Turning anticlockwise seen from above, this rotor must give about 0.30 N in hover at 4,150 rpm and 0.48 N at 5,200 rpm, on a toy that crashes often. With heights from the body's seam, in mm, its 1.97 shaft ends at 27.8, has a flat 0.35 deep from height 21 upward and a 1.25 cross hole square to the flat at 24.5; the bearing's face below is at 17.9, the shaft may drop 0.3, a motor cover reaches height 17 close by, and the next rotor's axis is 149.9 away. Peak torque is 10 mN m, children replace it with a small screwdriver, and 200,000 are needed a year.

Large, slow blades make this lift with little power. At 141.5 mm across, two equal rotors still clear each other by 8.4 mm. PP bends in a crash where a stiffer plastic would snap.

Seen from above, each blade is 19 mm wide near the hub and about 11 mm at the tip. It flattens from about 27 degrees to 7 degrees, because the tip moves faster. The straight leading edge is the high one. Thickness falls from 1.1 to 0.8 mm.

A long stem reaches down to height 18.5, which leaves 0.3 mm over the bearing when the shaft drops. It encloses 9.3 mm of shaft. The bore stops on the shaft's end, and its flat carries the torque and lines up the cross hole.

One 1.2 mm tapping screw through a 0.95 mm pilot carries the lift. Its head sits in a spot face. The hub is hollow from above to avoid a thick lump of plastic.

The part in build123d (millimetres):

```python
"""Propeller CCW."""

import math
from build123d import *

DRAFT = 0.7
SLOPE = math.tan(math.radians(DRAFT))
LEAD = 0.3  # the chamfer that leads a pin, peg or boss into its hole
UP = 1
BASE = (Align.CENTER, Align.CENTER, Align.MIN)
CROSS_PILOT = 0.95
GEAR_Z = -10.2
BUSH_BORE = 2
BUSH_FLANGE_T = 0.6
BUSH_PLAY = 0.03
SHAFT_D = BUSH_BORE - BUSH_PLAY
SHAFT_L = 38
CROSS_Z = 24.5
FLAT_Z, FLAT_DEPTH, SHAFT_PLAY = 21, 0.35, 0.04  # the flat that clocks the propeller, and the play in the propeller's bore
END_FLOAT = 0.6
COLUMN_TOP = 17.3
HUB_TOP, HUB_D, HUB_T, HUB_HOLE_D, HUB_HOLE_DEPTH = 37, 8.4, 3, 3.4, 8
STEM_D, STEM_FOOT, STEM_VENT_D = 5.7, COLUMN_TOP + BUSH_FLANGE_T + END_FLOAT, 1
BLADE = [(0, 19, 8, 1.1), (17.5, 19, 9.6, 0.9), (44, 15.2, 5.5, 0.85), (72, 11.2, 1.4, 0.8)]
BLADE_LEAD, BLADE_TIP, BLADE_TIP_R, BLADE_CAMBER = 4, 70.6, 2.5, 1.6
BLADE_ROOT = [(1, -3.4), (9, -7.9)]  # the trailing edge from the hub toward its corner
CROSS_SEAT, CROSS_SINK_D = 2.15, 2.5


def post(d, root, tip, mode=Mode.ADD):
    """A drafted boss, or the hole that a drafted core pin leaves: d across at height tip, wider toward root."""
    radii = (d / 2 + abs(tip - root) * SLOPE, d / 2)
    with Locations((0, 0, min(root, tip))):
        Cone(*(radii if root < tip else radii[::-1]), abs(tip - root), align=BASE, mode=mode)


def lead_in(d, face, way, mode=Mode.SUBTRACT):
    """The countersink of a hole that runs up or down from the height face."""
    with Locations(Plane((0, 0, face), z_dir=(0, 0, way))):
        Cone(d / 2 + LEAD, d / 2 - LEAD, 2 * LEAD, align=BASE, mode=mode)


def bore(d, low, high, mode=Mode.SUBTRACT):
    with Locations((0, 0, low)):
        Cylinder(d / 2, high - low, align=BASE, mode=mode)


def blade_line(x, chord, drop, thick, depth):
    """The cambered line across a blade, depth thicknesses under its back, and a little past both edges."""
    points = []
    for s in (-0.1, 0.1, 0.3, 0.5, 0.7, 0.9, 1.1):
        fall, slope = drop * max(s, 0) ** BLADE_CAMBER, BLADE_CAMBER * drop / chord * max(s, 0) ** (BLADE_CAMBER - 1)
        points.append(Vector(x, BLADE_LEAD - chord * s, HUB_TOP - 0.15 - fall - depth * thick * math.hypot(1, slope)))
    return points


def blade_sheet():
    """The twisted sheet from which a blade's outline is cut."""
    sections = []
    for row in BLADE:
        back, face = blade_line(*row, 0), blade_line(*row, 1)
        curves = [Edge.make_spline(line, parameters=list(range(len(line)))) for line in (back, face)]
        sections.append(Wire([*curves, Edge.make_line(back[0], face[0]), Edge.make_line(back[-1], face[-1])]))
    return Solid.make_loft(sections)


def shaft_seat():
    """The propeller's bore. It stops on the shaft's end, and its flat lines the screw up with the cross hole."""
    flat = (SHAFT_D + SHAFT_PLAY) / 2 - FLAT_DEPTH
    with BuildPart() as seat:
        bore(SHAFT_D + SHAFT_PLAY, STEM_FOOT, GEAR_Z + SHAFT_L, Mode.ADD)
        with BuildSketch(Plane.XZ):
            Polygon((flat + 1, FLAT_Z + 0.2), (flat, FLAT_Z + 1.2), (flat, HUB_TOP), (flat + 1, HUB_TOP), align=None)
        extrude(amount=SHAFT_D, both=True, mode=Mode.SUBTRACT)
    return seat.part


sense = 1

corner, tip = (BLADE[1][0], BLADE_LEAD - BLADE[1][1]), (BLADE_TIP, BLADE_LEAD - BLADE[-1][1])
with BuildPart() as blade:
    with BuildSketch(Plane.XY.offset(STEM_FOOT)):
        with BuildLine():
            Polyline(corner, tip, (BLADE_TIP, BLADE_LEAD), (BLADE_ROOT[0][0], BLADE_LEAD), BLADE_ROOT[0])
            ThreePointArc(*BLADE_ROOT, corner)
        make_face()
        fillet(vertices().group_by(Axis.X)[-1], BLADE_TIP_R)
        fillet(vertices().sort_by(Axis.Y)[0], 0.8)
    extrude(amount=HUB_TOP, dir=(0, 0, 1))
    add(blade_sheet(), mode=Mode.INTERSECT)
with BuildPart() as propeller:
    bore(HUB_D, HUB_TOP - HUB_T, HUB_TOP, Mode.ADD)
    post(STEM_D, HUB_TOP - HUB_T, STEM_FOOT)
    with PolarLocations(0, 2):
        add(blade.part)
    post(HUB_HOLE_D - 0.2, HUB_TOP, HUB_TOP - HUB_HOLE_DEPTH, Mode.SUBTRACT)
    add(shaft_seat(), mode=Mode.SUBTRACT)
    lead_in(SHAFT_D + SHAFT_PLAY, STEM_FOOT, UP)
    bore(STEM_VENT_D, STEM_FOOT, HUB_TOP)
    with Locations(Plane.YZ.location * Pos(0, CROSS_Z)):  # for the cross screw
        bore(CROSS_PILOT, -STEM_D, STEM_D)
        bore(CROSS_SINK_D, CROSS_SEAT, STEM_D)
    if sense < 0:
        mirror(about=Plane.XZ, mode=Mode.REPLACE)

result = propeller.part
```
